Inside a robot vacuum's dust bin, a removable frame must hold the filter and keep dust from passing round it. The datum is the centre of the bin's round rear wall, x forward, heights above the floor. Ribs in the bin offer a seat at 51 mm. There the inside spans 75.7 mm to each side, from x −28.3 back to a wall of radius 158.8; a latch pocket 59.5 mm wide cuts in from the rear to x −146.8. The filter is 56 × 110 × 8 mm, centred at x −92, with a 0.3 mm mesh beneath and foam 3 mm thick round its sides, to be squeezed by a quarter. Foam 2.8 mm wide and 2 mm thick will seal the frame's own edge. Lid ribs stop the filter at 61.4 mm, and the lid closes at 67.7. Air flows upward, with up to 1,200 Pa across a blocked filter. Owners lift the frame out by hand; 50,000 a year.

Dust must find no way past either edge, and the lid shouldn't have to press on anything. Both seals therefore work sideways.

- **Outer seal:** the 2 mm plate follows the bin's inside closely. A rim 1.4 mm thick stands back from the edge and backs the foam, which the bin's wall squeezes.
- **Filter pocket:** a wall 7 mm high leaves 2.25 mm round the filter, so its 3 mm foam is squeezed by a quarter. A sloped mouth leads the foam in.
- **Air:** four windows of 24 × 51 mm open about 79 % of the filter's area. A cross of 2 mm bars and a 3 mm border carry the mesh.
- **Suction:** if a blocked filter lifts the frame, the filter meets the lid's ribs after 0.1 mm and stops it.
- **Grip:** an upright tab, 24 mm wide and 10 mm high, stands behind the filter, below the lid.

ABS is injection-moulded and gated at the underside, away from the sealing rim.

The part in CadQuery (millimetres):

```python
"""Filter frame. x and y are the brief's; z = 0 is the frame's underside, on the seat 51 mm above the floor."""

import cadquery as cq

DRAFT = 1
CORNER = 1  # inside, between walls of 2
BIN_R = 161.1
BIN_FRONT = -26
BIN_HALF = 78
BIN_WALL = 2
LATCH_HALF = 27
CHAMBER_X = -147
FILTER_X = -92
FILTER_SIZE = (56, 110, 8)
SEAL_T = 2
SEAL_GAP = 2.25
LEAD_IN = 0.6


def block(x0, x1, half, z0, z1):
    return cq.Workplane("XY", origin=((x0 + x1) / 2, 0, z0)).rect(x1 - x0, 2 * half).extrude(z1 - z0)


def drawn(sketch, x, z0, z1, draft=DRAFT):
    """Extrudes a sketch from z0 to z1, narrowing by the mould's draft."""
    plane = cq.Plane(origin=(x, 0, z0), xDir=(1, 0, 0), normal=(0, 0, 1 if z1 > z0 else -1))
    return cq.Workplane(plane).placeSketch(sketch).extrude(abs(z1 - z0), taper=draft)


def rooted(body, wall, floor, root):
    """Adds a drawn wall or boss with a fillet round its root, where it rises from the floor."""
    box = wall.val().BoundingBox()
    foot = cq.selectors.BoxSelector(
        (box.xmin - 0.5, box.ymin - 0.5, floor - 0.1),
        (box.xmax + 0.5, box.ymax + 0.5, floor + 0.1),
        boundingbox=True,
    )
    return body.union(wall).edges(foot).fillet(root)


def bin_outline(inset, z0, z1):
    outline = block(-200, BIN_FRONT - inset, BIN_HALF - inset, z0, z1)
    if inset < 4.5:
        outline = outline.edges("|Z and >X").fillet(4.5 - inset)
    return outline.intersect(cq.Workplane("XY", origin=(0, 0, z0)).circle(BIN_R - inset).extrude(z1 - z0))


def bin_room(inset, z0, z1):
    """The dust chamber's outline at the rim, from z0 to z1."""
    half = LATCH_HALF + 2.6 + inset
    return (
        bin_outline(BIN_WALL + inset, z0, z1)
        .cut(block(-200, CHAMBER_X + inset, half, z0, z1))
        .edges("|Z")
        .filter(lambda e: e.Center().x < FILTER_X)
        .fillet(CORNER)
    )


def seal_rim(z0, z1):
    return bin_room(SEAL_GAP, z0, z1).cut(bin_room(SEAL_GAP + 1.4, z0, z1))


def filter_outline(grow):
    return (
        cq.Sketch()
        .rect(FILTER_SIZE[0] + 2 * grow, FILTER_SIZE[1] + 2 * grow)
        .vertices()
        .fillet(0.5 + grow)
        .reset()
    )


length, width, _ = FILTER_SIZE

frame = (
    bin_room(0.45, 0, 2)
    .union(seal_rim(2, 2 + SEAL_T + 0.5))
    .faces("|Z")
    .filter(lambda f: abs(f.Center().z - 2) < 0.1)
    .sort(lambda f: f.Area())[-1]
    .edges()
    .fillet(0.7)
)

# the filter's pocket
frame = rooted(frame, drawn(filter_outline(SEAL_GAP + 1.7), FILTER_X, 2, 9), 2, CORNER)
frame = frame.cut(drawn(filter_outline(SEAL_GAP), FILTER_X, 9, 2).faces("<Z").edges().fillet(CORNER))
frame = frame.cut(drawn(filter_outline(SEAL_GAP + LEAD_IN + 0.2), FILTER_X, 9, 7, 30))

# four windows under the filter
windows = (
    cq.Workplane("XY", origin=(FILTER_X, 0, 0))
    .rarray(length / 2 - 2, width / 2 - 2, 2, 2)
    .rect(length / 2 - 4, width / 2 - 4)
    .extrude(2)
    .edges("|Z")
    .fillet(1.5)
)
frame = frame.cut(windows)

frame = rooted(frame, drawn(cq.Sketch().rect(1.6, 24), -135, 2, 12), 2, 0.8)  # to lift it by

result = frame
```
